- Carries the pivot of a pipette's finger lever on the outside of the handle.
- Datum: the pivot's centre; a runs toward the tips, h away from the handle.
- Handle: outer face at h −2, wall 1.6 mm. Its opening runs from a −4.75 to 15.15 and is 7.7 mm wide. Two white PC-ABS shells close round it, parting along its middle. The battery lies at h −6.2, and a lug 4.1 mm behind the parting.
- Pin: 2 mm across, 6 mm long, fixed here.
- Lever: 2.4 mm thick with a 4.8 mm eye. It swings 29° and sinks beside the pivot as far as a 13.
- Squeezed, the lever's knee, 2.8 mm in radius and 6 mm wide, stands at a 19.2, h 3.6.
- Load on the pin: 38 N away from the tips with 22 N toward the handle.
- Levers are pinned on before the handle is closed.
- Ethanol wipes; 5,000 a year.

If each shell held one end of the pin, the lever could not be fitted beforehand. A separate bracket holds both ends, and the shells trap it as they close.

Its 19.8 x 7.6 mm neck fills the opening. Inside, a 1.2 mm flange reaches about 1.15 mm past each end and keeps it from being pulled out. Outside, the body lies on the handle's face, which takes the push toward the handle.

A 2.7 mm slot gives the lever 0.15 mm on each side, between cheeks of 2.45 mm. The top slopes down toward the tips and clears the squeezed knee by about 0.7 mm.

The pin's hole is reamed to 1.98 mm for a press fit. It is blind from behind, so the front stays closed. The load is √(38² + 22²) = 44 N. The front cheek grips only 1.15 mm of pin, and half the load gives 22 / (2 x 1.15) = 10 MPa.

PC-ABS matches the shells and is tough. Ethanol at the pressed pin is to be tested.

The model, in build123d:

```python
"""Bracket.

x runs away from the tips, y away from the handle, and z to the front from the shells' parting. The pivot's centre is at x 181.5, y 14."""

from math import radians, tan
from build123d import *

DRAFT = 0.6
CUT = Mode.SUBTRACT
LEVER_Y = 12
FACE_Z = 12.5
WALL = 1.6
PIVOT = (181.5, 14)
FORK_Z = 1.35
BRACKET_Z = 3.8
PIN_PILOT = 1.9
PIN_TIGHT = 1.98
PIN_DEPTH = 6.6
BRACKET_FOOT, BRACKET_SLOT = (166.4, 186.2), (168, 184.4)


def prism(points, plane, amount, taper=0, both=False):
    with BuildPart() as p:
        with BuildSketch(plane):
            Polygon(*points, align=None)
        extrude(amount=amount, taper=taper, both=both, dir=plane.z_dir)
    return p.part


def turned(profile, axis=Axis.X):
    """A round body from (place along the axis, radius) points."""
    with BuildPart() as p:
        with BuildSketch(Plane.XY if axis == Axis.X else Plane.ZX):
            Polygon(*profile, align=None)
        revolve(axis=axis)
    return p.part


def pad(centre, length, width, z0, z1, r=0, draft=DRAFT):
    """A rectangle that has its size at z0 and widens toward z1."""
    grow = abs(z1 - z0) * tan(radians(draft))
    with BuildPart() as p:
        for z, g in ((z0, 0), (z1, grow)):
            with BuildSketch(Plane((*centre, z))) as s:
                Rectangle(length + 2 * g, width + 2 * g)
                if r:
                    fillet(s.vertices(), r + g)
        loft(ruled=True)
    return p.part


def rib(x0, x1, y0, y1, z0=0, z1=FACE_Z):
    return pad(((x0 + x1) / 2, (y0 + y1) / 2), abs(x1 - x0), abs(y1 - y0), z0, z1)


def bracket_slot():
    (a, b), lean = BRACKET_SLOT, Rot(-90, 0, 0)
    return lean * rib(a, b, -FORK_Z, FORK_Z, PIVOT[1] - 2.8, 40)


def bracket_blank():
    (a, b), y, under = BRACKET_FOOT, LEVER_Y, LEVER_Y - WALL - 0.1
    with BuildPart() as p:
        add(prism([(151, y), (a, y), (a, under), (a - 1.2, under), (a - 1.2, under - 1.2), (b + 1.2, under - 1.2), (b + 1.2, under), (b, under),
                   (b, y), (187.2, y), (185.7, 16.9), (158, 13.5), (151, 13.4)], Plane.XY, BRACKET_Z, taper=DRAFT))
        mirror(about=Plane.XY)
        add(bracket_slot(), mode=CUT)
    return p.part


with BuildPart() as p:
    add(bracket_blank())
    hole = [(0, 0), (0, PIN_TIGHT / 2), (PIN_DEPTH - 0.5, PIN_TIGHT / 2), (PIN_DEPTH, PIN_PILOT / 2), (PIN_DEPTH + 0.3 * PIN_PILOT, 0)]
    add(Pos(*PIVOT, -BRACKET_Z) * turned(hole, Axis.Z), mode=CUT)  # reamed blind from behind

result = p.part
```
